Tendon liners cross the hollow palm of a prosthetic hand, and this part closes it and takes the push of whatever the fingers grip, about 55 N. From a datum on its flat bed, X toward the fingers and Y toward the little finger, the bed's corners are at (-9, 26), (-18, 16), (-18, -17), (18, -19) and (18, 26) mm with 4 mm radii, and its front is open; the bed is a ledge 2.5 mm wide round the hollow, but in front it runs on past the corners; M2.5 inserts lie at (-7.5, 21), (-13.5, -12.5), (13.5, 21) and (13.5, -14.5) mm, and the palm's skin bulges about 5.7 mm above the bed in the middle. A rubber pad of 33 × 27 × 2 mm with 3 mm corners goes on top, the hand gets wet, and the yearly need is 200.

The outside must carry on the palm's curve and the underside must lie flat, so I fill the space between them with solid PA12. Powder printing gives the curve without a mould. The outer face lies downward in the build, where it comes out smoothest.

The edge keeps 0.3 mm from the bed's walls. A nose runs 4.7 mm past the bed's front corners, with its sides straight on, and carries the pad over the front of the palm.

The pad's recess has its floor 4 mm above the bed and 0.2 mm of play at the back and sides. Its front is open, and there the pad stands 0.3 mm past the nose. Across a free span of about 31 mm, 55 N in the middle bends a strip as wide as the pad with 0.43 N m, which is 6 MPa. Four countersunk screws have their heads 2.4 mm above the bed, in open wells, so that they stay below the curved skin.

The model, in FreeCAD:

```python
"""Palm cover."""

import math
import FreeCAD as App
import Part
from FreeCAD import Vector

GAP = 0.4  # by which the recess is longer and wider than the pad
FAR = 60  # a cut that runs right through
CLEARANCE = {2.5: 2.9, 3: 3.4, 4: 4.5}
SUNK_HEAD = 2.24  # ISO 10642, in diameters
PALM = [
    (0, -20, 20, -22, 22, 2, 0),
    (5, -19, 21, -27, 29, 2.2, 1),
    (11, -17, 22, -32, 38, 2.5, 2),
    (22, -16, 23, -37, 42, 2.6, 2),
    (41, -15, 19, -40, 40, 2.7, 1),
    (57, -14, 15, -39, 42, 2.9, 1),
    (69, -12, 12, -37, 44, 3.2, 3),
    (81, -11, 9, -31, 42, 3.6, 3),
]
COVER_AT, COVER_SLOPE = (32, 15.5, 0), 13
COVER_OUTLINE, COVER_NOSE = [(-9, 26), (-18, 16), (-18, -17), (18, -19), (18, 26)], 5  # clipped where the heel falls away; its nose carries the pad over the front of the palm
COVER_SCREWS = [(-7.5, 21), (-13.5, -12.5), (13.5, 21), (13.5, -14.5)]
COVER_ROUND = 4
COVER_PLAY = 0.3
COVER_SCREW_H = 2.4
PALM_PAD = (33, 27)
PALM_PAD_AT = (6.5, 3.2)
PALM_PAD_H = 4
PALM_PAD_ROUND = 3
COVER_SEAT = App.Placement(Vector(*COVER_AT), App.Rotation(Vector(0, 0, 1), -COVER_SLOPE) * App.Rotation(Vector(1, 0, 0), -90))


def spline(points, start, end):
    """A cubic through the points at unit steps, with the given derivatives at its ends."""
    last = len(points) - 1
    slopes = [start, *((points[i + 1] - points[i - 1]) * 0.5 for i in range(1, last)), end]
    for _ in range(50):  # settles on continuous curvature
        for i in range(1, last):
            slopes[i] = ((points[i + 1] - points[i - 1]) * 3 - slopes[i - 1] - slopes[i + 1]) * 0.25
    inner = [points[i] * 2 - points[i + 1] + (slopes[i] * 2 + slopes[i + 1]) * (1 / 3) for i in range(1, last)]
    poles = [points[0], points[0] + start * (1 / 3), *inner, points[-1] - end * (1 / 3), points[-1]]
    curve = Part.BSplineCurve()
    curve.buildFromPolesMultsKnots(poles, [4] + [1] * (last - 1) + [4], [float(k) for k in range(last + 1)], False, 3)
    return curve.toShape()


def section(x, y0, y1, z0, z1, power, mid):
    """The outline across X at x, widest at height mid. Power is its fullness: 2 is an ellipse, 6 nearly square."""
    y, half, edges = (y0 + y1) / 2, (y1 - y0) / 2, []
    for high in (z1 - mid, z0 - mid):
        turns = [k * math.pi / 400 for k in range(401)]
        rise = [abs(math.sin(t)) ** (2 / power) if 0 < k < 400 else 0 for k, t in enumerate(turns)]
        fine = [Vector(x, y + half * math.copysign(abs(math.cos(t)) ** (2 / power), math.cos(t)), mid + high * r) for t, r in zip(turns, rise)]
        run = [0]
        for a, b in zip(fine, fine[1:]):
            run.append(run[-1] + (b - a).Length)
        points = [fine[0]]
        for k in range(1, 12):
            s = run[-1] * k / 12
            i = sum(r <= s for r in run) - 1
            points.append(fine[i] + (fine[i + 1] - fine[i]) * ((s - run[i]) / (run[i + 1] - run[i])))
        points.append(fine[-1])
        way = Vector(0, 0, math.copysign(run[-1] / 12, high))
        edges.append(spline(points, way, way * -1))
    return Part.Wire(edges)


def even(rows, count=20):
    """Rows at even steps, on curves that pass through the given ones and never overshoot them."""
    steps = [math.hypot(b[0] - a[0], max(abs(v - u) for u, v in zip(a[1:5], b[1:5]))) for a, b in zip(rows, rows[1:])]
    rates = [[(v - u) / h for u, v in zip(a, b)] for a, b, h in zip(rows, rows[1:], steps)]
    slopes = [rates[0], *([2 * p * q / (p + q) if p * q > 0 else 0 for p, q in zip(a, b)] for a, b in zip(rates, rates[1:])), rates[-1]]
    out = []
    for i in range(count):
        s, k = i * sum(steps) / (count - 1), 0
        while k < len(steps) - 1 and s > steps[k]:
            s, k = s - steps[k], k + 1
        t, h = s / steps[k], steps[k]
        out.append([(1 + 2 * t) * (1 - t) ** 2 * a + t * (1 - t) ** 2 * h * p + t * t * (3 - 2 * t) * b + t * t * (t - 1) * h * q for a, b, p, q in zip(rows[k], rows[k + 1], slopes[k], slopes[k + 1])])
    return out


def body(rows):
    """A smooth solid along X through the rows."""
    return Part.makeLoft([section(*r) for r in even(rows)], True, False, False, 8)


def rounded(prism, radius):
    """The prism with its upright edges rounded."""
    return prism.makeFillet(radius, [e for e in prism.Edges if e.BoundBox.ZLength > 1])


def turned(profile):
    """The profile of (radius, height) revolved about Z."""
    points = [Vector(r, 0, z) for r, z in profile]
    return Part.Face(Part.makePolygon(points + points[:1])).revolve(Vector(0, 0, 0), Vector(0, 0, 1), 360)


def countersink(d, depth, place, above=3):
    """The hole for an ISO 10642 screw whose head ends at place."""
    head, hole = SUNK_HEAD * d / 2, CLEARANCE[d] / 2
    return turned([(0, -depth), (hole, -depth), (hole, hole - head), (head + 0.1, 0.1), (head + 0.1, above), (0, above)]).translated(place)


def cover_outline(inset, nose=0):
    """The nose carries both sides straight on, so that the cover and its bed stay parallel."""
    *heel, thumb_corner, little_corner = (Vector(*corner, 0) for corner in COVER_OUTLINE)
    slant = thumb_corner - heel[-1]
    corners = [*heel, thumb_corner + slant * (nose / slant.x), little_corner + Vector(nose, 0, 0)]
    return Part.Face(Part.makePolygon(corners + corners[:1])).makeOffset2D(-inset)


cover = body(PALM).transformed(COVER_SEAT.inverse().toMatrix())
blank = cover_outline(COVER_PLAY, COVER_NOSE).extrude(Vector(0, 0, FAR))
if blank.ShapeType != "Solid":
    blank = blank.Solids[0]
cover = cover.common(rounded(blank, COVER_ROUND - COVER_PLAY))
for at in COVER_SCREWS:
    cover = cover.cut(countersink(2.5, COVER_SCREW_H, Vector(*at, COVER_SCREW_H), above=FAR))
length, width = PALM_PAD[0] + GAP, PALM_PAD[1] + GAP
recess = Part.makeBox(length, width, FAR, Vector(PALM_PAD_AT[0] - length / 2, PALM_PAD_AT[1] - width / 2, PALM_PAD_H))
cover = cover.cut(rounded(recess, PALM_PAD_ROUND))

result = cover
Part.show(result)
```
